How deeply a bevel pinion meshes depends on where its housing stops against the gear case. Tolerances vary from drive to drive, so something between the two must set that distance at assembly. The gap comes out near 0.5 mm.

The case offers a flat face 46 mm wide, with a 40.02 mm bore that opens to 41.6 mm at the edge. The housing's 39.96 mm spigot enters it. The housing's flange is a 68 mm round with ears, 44 mm wide and 83 mm high overall. Four M6 screws pass through it at ±16 mm across and ±36 mm up from the axis, each pulling about 6 kN.

The flange must stay square to the bore. The joint's O-ring sits deeper in the bore, so sea water reaches this face. Eighty drives are built each year.

One flat shim, laser-cut from stainless shim stock, fills the gap. The nominal thickness is 0.5 mm; the fitter picks the sheet that gives the right mesh. It must be stainless because the face lies outside the O-ring. Grade 304 by itself would pit in such a crevice in sea water; the zinc anodes on the chassis frame protect it, and must be renewed before they are used up.

I cut it to the flange's whole outline. A narrow ring round the spigot would leave the four screws pulling on unsupported ears, and the flange could bend or tilt. With the full outline, the metal under each screw is clamped solid.

The middle hole is 41 mm across, which clears the spigot by 0.5 mm all round, so the shim never decides where the housing is centred. The screw holes are 6.6 mm.

The part in CadQuery (millimetres):

```python
"""Pinion shim."""

import cadquery as cq

STEEL_PRESS = 0.02
PINION_BEARING = (17, 40, 13.25, 12, 11)  # 30203: bore, outside, width, cone, cup
PINION_SHIM = 0.5
EARS = (44, 83)
EARS_R = 5.5
EARS_FILLET = 9
TIE_SPOTS = [(x, y) for x in (-16, 16) for y in (-36, 36)]
MOTOR_D = 68
NECK_D = PINION_BEARING[1] + STEEL_PRESS  # the outer ring slides in
CLEAR = {3: 3.4, 4: 4.5, 5: 5.5, 6: 6.6, 8: 9, 10: 11}  # clearance holes, ISO 273


def ears(thickness):
    motor = cq.Workplane("XY").circle(MOTOR_D / 2).extrude(thickness)
    return (
        cq.Workplane("XY")
        .rect(*EARS)
        .extrude(thickness)
        .edges("|Z")
        .fillet(EARS_R)
        .union(motor)
        .edges("|Z")
        .filter(lambda e: abs(abs(e.Center().x) - EARS[0] / 2) < 0.01 and abs(e.Center().y) < MOTOR_D / 2)
        .fillet(EARS_FILLET)
    )


shim = (
    ears(PINION_SHIM)
    .faces(">Z")
    .workplane(origin=(0, 0, 0))
    .hole(NECK_D + 1)
    .pushPoints(TIE_SPOTS)
    .hole(CLEAR[6])
)

result = shim
```
